- Adjuster that squeezes a small coil spring and so sets the grip of a friction drive.
- Zero height: the spring's lower end at its working setting, up positive.
- Spring: outside Ø2.8, inside Ø1.9, 3.5 mm long when set, 7 N/mm, 9.7 N. It must stay centred.
- Thread in the housing floor: M4 × 0.5, right through, from −1.7 to +0.7.
- The stage's mounting plane lies at −1.9; nothing may reach it.
- Turned from below with a hand tool, then locked.
- Indoor air or rough vacuum.
- Yearly number: 300.

Only 1.9 mm lies between the spring's end and the mounting plane, too little for a headed screw. The adjuster is therefore a headless plug 1.6 mm long, which ends 0.3 mm short of the plane. One turn of the 0.5 mm pitch changes the force by 3.5 N, fine enough to set by hand.

A spigot Ø1.7 × 0.8 mm stands inside the spring with 0.1 mm of room all round and keeps it centred. The 0.3 mm lead-in chamfer leaves a flat Ø3.4, wider than the spring.

A slot 1.2 wide and 0.6 deep takes the driver and leaves 1 mm of solid plug above it.

Free-cutting 303 is turned, threaded and parted off rod. The slot is then milled with the piece held by its thread in a collet. After setting, adhesive locks the thread.

The model, in OpenSCAD:

```openscad
// Friction screw. A slotted plug; the spring stands on its face at z = 0, round the spigot.

$fn = 96;

M4 = 4;
FRICTION_SCREW_L = 1.6;
FRICTION_LEAD_IN = 0.3;
SPIGOT_D = 1.7;
SPIGOT_H = 0.8;
SLOT_W = 1.2;
SLOT_DEPTH = 0.6;
eps = 0.01;

module plug() {
    rotate_extrude()
        polygon([
            [0, -FRICTION_SCREW_L],
            [M4 / 2, -FRICTION_SCREW_L],
            [M4 / 2, -FRICTION_LEAD_IN],
            [M4 / 2 - FRICTION_LEAD_IN, 0],
            [SPIGOT_D / 2, 0],
            [SPIGOT_D / 2, SPIGOT_H],
            [0, SPIGOT_H]
        ]);
}

module slot() {
    translate([-SLOT_W / 2, -M4, -FRICTION_SCREW_L - eps])
        cube([SLOT_W, 2 * M4, SLOT_DEPTH + eps]);
}

difference() {
    plug();
    slot();
}
```
